The first gear of a pool robot's drive sits on the shaft of a small brushed motor and turns three 15-tooth planets, module 0.4, pressure angle 20 degrees, 3 mm wide, whose centres lie 5.4 mm from the shaft's axis. The shaft is 2.0 mm across, with twelve straight ribs that stand to 2.07 mm over a length of 3 mm; there is 3.9 mm of room along it, and the gear has to pass through a 6.25 mm bore whenever the motor is changed. It runs at 8,100 rpm, stalls at 0.007 N·m, gets wet, must never slip, and is needed 20,000 times a year.

A centre distance of 5.4 mm means 27 teeth of module 0.4 in all, so this gear has 12. Its tips lie on 5.52 mm and clear the 6.25 mm bore.

The grip on the shaft decides the rest. I press the gear on, with a bore of 1.98 ±0.045 mm. Even the largest bore, 2.025 mm, is 0.045 mm smaller than the ribs, so they always bite. That tolerance is what the moulding must hold. Acetal yields round the ribs without needing a metal insert, and it runs well in grease and water. From bore to tooth root there is 0.9 mm.

At stall each of three teeth carries 0.007 / (3 x 0.0024) = 1 N, which is little for teeth 3 mm wide. Both ends have pointed teeth, 0.4 mm long, so that the pinion slides in among planets already in place. The bore has a lead-in at each end, and the gear fits either way round.

The model, in CadQuery:

```python
"""Pinion."""

import math
import cadquery as cq

LEAD_IN = 0.3
MODULE, PRESSURE_ANGLE, BACKLASH = 0.4, 20, 0.08
SUN_TEETH = 12
GEAR_W = 3
TOOTH_LEAD, TOOTH_END_TIP, TOOTH_END_THINNER = 0.4, 0.2, 0.3  # the teeth's ends are pointed, so that they find their gaps
PINION_BORE = 1.98


def polar(r, degrees):
    return r * math.cos(math.radians(degrees)), r * math.sin(math.radians(degrees))


def teeth(z, count, root, tip, thinner):
    """An involute gear's outline at height z, with a tooth on +x; root and tip are in modules from the pitch circle."""
    r = MODULE * count / 2
    base, r_root, r_tip = r * math.cos(math.radians(PRESSURE_ANGLE)), r - root * MODULE, r + tip * MODULE
    involute = lambda at: math.degrees(math.tan(math.acos(base / at)) - math.acos(base / at))
    half = lambda at: 90 / count - math.degrees(thinner / 2 / r) + involute(r) - involute(at)
    middle = (base + r_tip) / 2
    gear = cq.Workplane("XY", origin=(0, 0, z)).moveTo(*polar(r_root, -half(base)))
    for k in range(count):
        a = k * 360 / count
        gear = (
            gear.lineTo(*polar(base, a - half(base)))
            .threePointArc(polar(middle, a - half(middle)), polar(r_tip, a - half(r_tip)))
            .lineTo(*polar(r_tip, a + half(r_tip)))
            .threePointArc(polar(middle, a + half(middle)), polar(base, a + half(base)))
            .lineTo(*polar(r_root, a + half(base)))
        )
        if k < count - 1:
            gear = gear.lineTo(*polar(r_root, a + 360 / count - half(base)))
    return gear.close()


def spur(count, width):
    """A spur gear from z = 0 up, with its teeth pointed at both ends."""
    full = lambda z: teeth(z, count, 1.25, 0.9, BACKLASH / 2)
    end = lambda z: teeth(z, count, 1.25, TOOTH_END_TIP, TOOTH_END_THINNER)
    gear = full(TOOTH_LEAD).extrude(width - 2 * TOOTH_LEAD)
    lower = cq.Solid.makeLoft([end(0).val(), full(TOOTH_LEAD).val()], True)
    upper = cq.Solid.makeLoft([full(width - TOOTH_LEAD).val(), end(width).val()], True)
    return gear.union(cq.Workplane(obj=lower)).union(cq.Workplane(obj=upper))


def gear_bore(d):
    """A gear's bore, with a lead-in at each end."""
    return (
        cq.Workplane("XZ")
        .polyline([(0, 0), (d / 2 + 0.15, 0), (d / 2, LEAD_IN), (d / 2, GEAR_W - LEAD_IN), (d / 2 + 0.15, GEAR_W), (0, GEAR_W)])
        .close()
        .revolve(360, (0, 0, 0), (0, 1, 0))
    )


pinion = spur(SUN_TEETH, GEAR_W).cut(gear_bore(PINION_BORE))

result = pinion
```
